On our shelf carrier a turning flange sits above a slewing bearing, and this piece goes between them. The bearing's outer ring has a 192 mm bore and eight M8 threads on a 222 mm circle. Its fixed inner ring lies 6 mm lower. The flange above has the same bore and hole circle, 45 mm higher; long screws pass through from it into the ring. Both must end up concentric.

Keep 170 mm clear through the middle for a camera. Outside, a proximity sensor looks inward, its face 130 mm from the axis and 10 mm above the bearing's face. It senses steel within 4 mm and must see one mark per turn.

It carries 300 kg and a tilting moment of about 400 N m. The machine's mass is tight. 300 a year.

Concentricity comes from a spigot at each end, 191.8 mm across and 4 mm high. That fits the 192 mm bores and stays 2 mm above the fixed inner ring.

Between them is a plain ring, 244 mm outside and 184 mm inside, 45 mm long. The wall is wide enough for eight 9 mm through holes on the 222 mm circle, with 6.5 mm of metal outside them. The section, about 20,000 mm², is hardly stressed, so mass settles the material: in 6061 it weighs about 2.4 kg, in steel 7. It is turned from thick tube, with faces and spigots cut true to each other.

The sensor's mark is a steel screw in a radial M6 thread, 10 mm above the lower face. The aluminium surface itself is 8 mm from the sensor, out of its range, so only the screw's head switches it.

The part in CadQuery (millimetres):

```python
"""Hub spacer. Spigots centre it in the slewing ring and in the flange."""

import math
import cadquery as cq


def sin(a):
    return math.sin(math.radians(a))


def cos(a):
    return math.cos(math.radians(a))


def ring_of(pcd, count, start=0):
    return [(pcd / 2 * cos(start + 360 * k / count), pcd / 2 * sin(start + 360 * k / count)) for k in range(count)]


PITCH = {3: 0.5, 4: 0.7, 5: 0.8, 6: 1, 8: 1.25}
CLEAR = {3: 3.4, 4: 4.5, 5: 5.5, 6: 6.6, 8: 9}
LEAD_IN = 0.5
CARRIER_Z = 256
SLEW_RACE = 192
SLEW_H = 40
SLEW_OUT = ring_of(222, 8, 22.5)
SPACER_D = 244
SPACER_BORE = 184
SPIGOT_H = 4
FLANGE_T = 15
FLAG_Z = 10
PLATE_T = 12
PLATE_Z = 368
SPACER_Z = CARRIER_Z + SLEW_H
SPACER_H = PLATE_Z - PLATE_T - FLANGE_T - SPACER_Z
ZERO_A = 165

FLAG_AT = cq.Plane(
    origin=(SPACER_D / 2 * cos(ZERO_A), SPACER_D / 2 * sin(ZERO_A), FLAG_Z),
    xDir=(sin(ZERO_A), -cos(ZERO_A), 0),
    normal=(cos(ZERO_A), sin(ZERO_A), 0),
)


def drill(plane, points, d, depth):
    return cq.Workplane(plane).pushPoints(points).circle(d / 2).extrude(-depth)


def tap(plane, points, d, depth):
    return drill(plane, points, d, depth).union(drill(plane, points, d - PITCH[d], depth + 3 * PITCH[d]))


out, bore, spigot, c = SPACER_D / 2, SPACER_BORE / 2, SLEW_RACE / 2 - 0.1, LEAD_IN
low = [(bore, -SPIGOT_H), (spigot - c, -SPIGOT_H), (spigot, c - SPIGOT_H), (spigot, 0), (out - c, 0), (out, c)]

result = (
    cq.Workplane("XZ")
    .polyline(low + [(r, SPACER_H - z) for r, z in low[::-1]])
    .close()
    .revolve(360, (0, 0, 0), (0, 1, 0))
    .cut(drill(cq.Plane.XY((0, 0, SPACER_H)), SLEW_OUT, CLEAR[8], SPACER_H))
    .cut(tap(FLAG_AT, [(0, 0)], 6, 14))
)
```
